On the right side of a robot's lift platform, as seen from the front, two flanged plain bearings guide vertical 25 mm posts, and this part holds them. Measured from the lift's axis, the bearings are centred 150 mm to the right, 150 mm ahead and 150 mm behind. Each has a 40 mm body, 112 mm long with 0.1 mm of play, and a 50 mm square flange with four M5 screws on a 51 mm circle, at 45° to its sides. The part joins a side beam whose inner face is at 182 mm, and two 10 mm cross walls centred 114 mm ahead and 189 mm behind, which rise inward of 95 mm. Each post passes on 0.5 kN sideways and about 150 N m. Cables of 8 and 5 mm rise 111 mm to the right, 88 and 68 mm ahead. Two more, of 7 and 5 mm, lie on the part 116 and 124 mm to the right and are tied down 45 mm behind. The need is 200 a year.

Squareness matters more than strength here. The posts have 0.1 mm of play over 112 mm, so a seat tilted by 0.05 mm across 56 mm would use it all up. Welding the plate to beam and walls moves it further than that. So each bearing gets a 56 mm square pad, milled 1 mm deep after welding.

The plate is 8 mm S235, 87 mm wide from the walls' risers to the beam and 379 mm long. The pads leave 7 mm for the M5 threads. The bearing bodies pass through 40.5 mm holes, so the flange and its screws locate them, not the bore.

A notch in the inner edge, 26 mm deep and 40 mm long, lets the two cables rise. Two small holes take a cable tie for the two that lie on the plate. The outline and holes are laser-cut.

The part in CadQuery (millimetres):

```python
"""Platform plate. The right one, as seen from the front.

x points to the right and y to the rear; the lift's axis is x = y = 0, and the plate's underside is z = 0.
"""

import math
import cadquery as cq

SIDES = (-1, 1)


def sin(degrees):
    return math.sin(math.radians(degrees))


def cos(degrees):
    return math.cos(math.radians(degrees))


def circle_of(count, diameter, start=0.0):
    """Points on a bolt circle."""
    return [(diameter / 2 * cos(start + k * 360 / count), diameter / 2 * sin(start + k * 360 / count)) for k in range(count)]


def corners_of(x, y):
    """The four points (+-x, +-y)."""
    return [(i * x, j * y) for j in SIDES for i in SIDES]


RAIL_X = 192
EYE_T = 20
WHEEL_GUARD_X = (221, 238, 263.5, 329.5)
CAM_W = 20
CAM_Y = 157
BEARING_W = 15
SPACER_L = 20
HOUSING_FLANGE = (84, 8)
REAR_BEARING_Y = CAM_Y + CAM_W / 2 + SPACER_L + BEARING_W
REAR_WALL_Y = REAR_BEARING_Y - HOUSING_FLANGE[1]
PLATFORM_X = 95
PLATFORM_T = 8
CABLE_NOTCH, CABLE_NOTCH_Y = (52, 40), -78
GUIDES = corners_of(150, 150)
BUSHING = (40, 112)
BUSHING_BOLTS = circle_of(4, 51, 45)
BUSHING_PAD = 56
PAD_DEPTH = 1
TIE = (4.8, 1.2)
TIE_SLOT = (6, 2)
PLATFORM_TIE_AT = (120, 45)
TIE_LOOP = (WHEEL_GUARD_X[2] - WHEEL_GUARD_X[1], 19.5)


def shifted(points, x, y):
    return [(x + u, y + v) for u, v in points]


PLATE_GUIDES = [(x, y) for x, y in GUIDES if x > 0]
SIDE_PLATE_TAPS = [p for at in PLATE_GUIDES for p in shifted(BUSHING_BOLTS, *at)]
SIDE_PLATE_TIE = [(PLATFORM_TIE_AT[0] + side * (TIE_LOOP[0] + TIE[1]) / 2, PLATFORM_TIE_AT[1]) for side in SIDES]

outer, front = RAIL_X - EYE_T / 2, GUIDES[0][1] - 31

plate = (
    cq.Workplane("XY", origin=(PLATFORM_X, front, 0))
    .box(outer - PLATFORM_X, REAR_WALL_Y + 4 - front, PLATFORM_T, centered=False)
    .edges("|Z and >X").fillet(2)
    .edges("|Z and <X and <Y").fillet(10)
    .edges("|Z and <X and >Y").fillet(3)
)

cable_notch = (
    cq.Workplane("XY")
    .center(PLATFORM_X, CABLE_NOTCH_Y)
    .rect(*CABLE_NOTCH)
    .extrude(PLATFORM_T)
    .edges("|Z").fillet(10)
)

bushing_pads = (
    cq.Workplane("XY", origin=(0, 0, PLATFORM_T - PAD_DEPTH))
    .pushPoints(PLATE_GUIDES)
    .rect(BUSHING_PAD, BUSHING_PAD)
    .extrude(PAD_DEPTH)
    .edges("|Z").fillet(8)
)

result = (
    plate.cut(cable_notch)
    .cut(bushing_pads)
    .copyWorkplane(cq.Workplane("XY", origin=(0, 0, PLATFORM_T)))
    .pushPoints(PLATE_GUIDES).hole(BUSHING[0] + 0.5)
    .pushPoints(SIDE_PLATE_TAPS).hole(5)
    .pushPoints(SIDE_PLATE_TIE).hole(TIE_SLOT[0])
)
```
